- Frame of the electronics box on a plasma cleaner head. It returns up to 1.2 A peak of RF to the head's block.
- Datum, in mm: x back from the block, y from its middle, z up from its underside.
- Block: M3 threads at y ±30, z 23 and 53. A 44 mm flange neck protrudes 1.5 at z 38.
- Board, 0.12 kg: underside at z 59.2, parts below. M3 standoffs reach z 70.8 at (27.5, ±28), (83, 28), (102, −28). A copper ground strap runs from the board to the front wall, under the block screw at y 30, z 53.
- Rear connectors, z 46: BNC, soldered in place, at y −16, flatted 12 mm socket at y 24.
- Cord bush: 10 × 9 hole on the +y side, x 12, z 41.
- Cover: slides on from behind, open on top. Inside it is 73.6 wide, from z 1.2 to x 108.8. Screws: M3 each side at x 15 and 96, z 64.3; M2.5 from below at x 8.5, y ±27.
- 300 a year, no press tools.

Everything in the box hangs from this frame, and the BNC jack must stay open to a soldering iron. So it is a top with folded edges and no full sides, laser-cut from 1.2 mm 5052 and bent with one 1.2 mm inside radius.

- **Front wall.** It is bare on both faces, because it carries the RF return; most of the rest is powder-coated. A 46 mm hole clears the flange neck by 1 mm.
- **Side lips.** They are 13 mm deep and end level with the board's underside, so the parts below can be reached from both sides. One lip drops to 40 mm over a 20 mm length to hold the cord bush.
- **Rear panel.** It is 38 mm deep. Flats in both connector holes stop the connectors from turning.
- **Sill.** The front wall's foot turns back 14 mm to take the cover's floor screws.
- **Cover fit.** The frame is 73 mm wide, which leaves 0.3 mm each side. The sheet would hold little more than two M3 threads, so 4.2 mm holes take clinch nuts.

The part in build123d (millimetres):

```python
"""Chassis. The box's top, with a connector panel, two lips and a wall to the block, whose sill takes the cover's floor.
The wall is bare on both faces: it carries the RF return from the ground strap to the block. So are the lands round the other screws and the jack."""

from math import copysign
from build123d import *

UP = (Align.CENTER, Align.CENTER, Align.MIN)
M3_CLEAR = 3.4
M3_LOOSE = 3.8
BLOCK = 76
BOX_SCREW = (30, 15)  # all four lie below the board, where a key reaches them
AXIS_Z = BLOCK / 2
SHEET, BEND_R = 1.2, 1.2
BOX_L = 110
BOX_W = 76
BOX_H = 72
RELIEF = SHEET / 2  # the front wall's full width stops this far short of its two bends
FOLD = SHEET + BEND_R
END_GAP, COVER_PLAY = 0.4, 0.3  # between chassis and cover, for two coats of powder and the bends
CHASSIS_L, CHASSIS_W, SILL_Z = BOX_L - SHEET - END_GAP, BOX_W - 2 * (SHEET + COVER_PLAY), SHEET + COVER_PLAY
FRONT_WALL = BOX_H - SILL_Z
SILL = 14
SILL_SCREWS = [(8.5, 27), (8.5, -27)]
LIP, PANEL, TAB_L, TAB, FEED_HOLE, CLINCH_HOLE = 13, 38, 20, 40, 46, 4.2
COVER_SCREWS_X, COVER_SCREW_Z = (15, 96), 64.3
POSTS = [(27.5, -28), (27.5, 28), (83, 28), (102, -28)]
JACK_Y = -16
JACK_HOLE = 9.7
JACK_FLAT = 4.05
SOCKET_Y = 24
SOCKET_HOLE = 12.2
SOCKET_FLATS = 11.2
PANEL_Z = 46
BUSH_X = 12
BUSH_Z = 41
BUSH_HOLE = 10
BUSH_FLATS = 9


def fold(width, height, t=SHEET, r=BEND_R):
    """A bend that starts at x = 0 on a sheet lying on z = 0, and its upright leg."""
    with BuildPart() as part:
        with BuildSketch(Plane.XZ):
            with Locations((0, r + t)):
                Circle(r + t)
                Circle(r, mode=Mode.SUBTRACT)
                Rectangle(r + t, r + t, align=(Align.MIN, Align.MAX), mode=Mode.INTERSECT)
            with Locations((r, r + t)):
                Rectangle(t, height - r - t, align=Align.MIN)
        extrude(amount=width / 2, both=True)
    return part.part


def flatted(d, *flats):
    """A circle with flats at these heights, which keep a part from turning in its hole."""
    with BuildSketch() as shape:
        Circle(d / 2)
        with Locations(*[(0, y + copysign(d / 2, y)) for y in flats]):
            Rectangle(d, d, mode=Mode.SUBTRACT)
    return shape.sketch


def both(a, b):
    """Four places, mirrored about both axes."""
    return [(i * a, j * b) for i in (1, -1) for j in (1, -1)]


length, width = CHASSIS_L - 2 * FOLD, CHASSIS_W - 2 * FOLD
with BuildPart() as chassis:
    with Locations(Location((CHASSIS_L / 2, 0, BOX_H), (180, 0, 0))):
        Box(length, width, SHEET, align=UP)
        for angle, reach, span, height in ((0, length, width, PANEL), (180, length, width, FRONT_WALL / 2), (90, width, length, LIP), (270, width, length, LIP)):
            add(Rot(0, 0, angle) * Pos(reach / 2, 0) * fold(span, height))
    with Locations((FOLD, 0, SILL_Z)):
        Box(SILL - FOLD, width, SHEET, align=(Align.MIN, Align.CENTER, Align.MIN))
        add(fold(width, FRONT_WALL / 2), rotation=(0, 0, 180))
    with Locations((SHEET / 2, 0, BOX_H - FRONT_WALL / 2)):
        Box(SHEET, CHASSIS_W, FRONT_WALL - 2 * (FOLD + RELIEF))
    with Locations(*[(x, y, SILL_Z + SHEET) for x, y in SILL_SCREWS]):
        Hole(CLINCH_HOLE / 2, SHEET)
    with Locations((FOLD, CHASSIS_W / 2, BOX_H - TAB)):
        Box(TAB_L, SHEET, TAB - LIP, align=(Align.MIN, Align.MAX, Align.MIN))
    with Locations(*[(x, y, BOX_H) for x, y in POSTS]):
        Hole(M3_CLEAR / 2, SHEET)
    with BuildSketch(Plane.YZ):
        with Locations((0, AXIS_Z)):
            Circle(FEED_HOLE / 2)
            with Locations(*both(*BOX_SCREW)):
                Circle(M3_LOOSE / 2)
    extrude(amount=SHEET, mode=Mode.SUBTRACT)
    with BuildSketch(Plane.YZ.offset(CHASSIS_L)):
        with Locations((JACK_Y, PANEL_Z)):
            add(flatted(JACK_HOLE, -JACK_FLAT))
        with Locations((SOCKET_Y, PANEL_Z)):
            add(flatted(SOCKET_HOLE, SOCKET_FLATS / 2, -SOCKET_FLATS / 2))
    extrude(amount=-SHEET, mode=Mode.SUBTRACT)
    with BuildSketch(Plane.XZ):
        with Locations((BUSH_X, BUSH_Z)):
            add(flatted(BUSH_HOLE, BUSH_FLATS / 2, -BUSH_FLATS / 2))
        with Locations(*[(x, COVER_SCREW_Z) for x in COVER_SCREWS_X]):
            Circle(CLINCH_HOLE / 2)
    extrude(amount=BOX_W, both=True, mode=Mode.SUBTRACT)

result = chassis.part
```
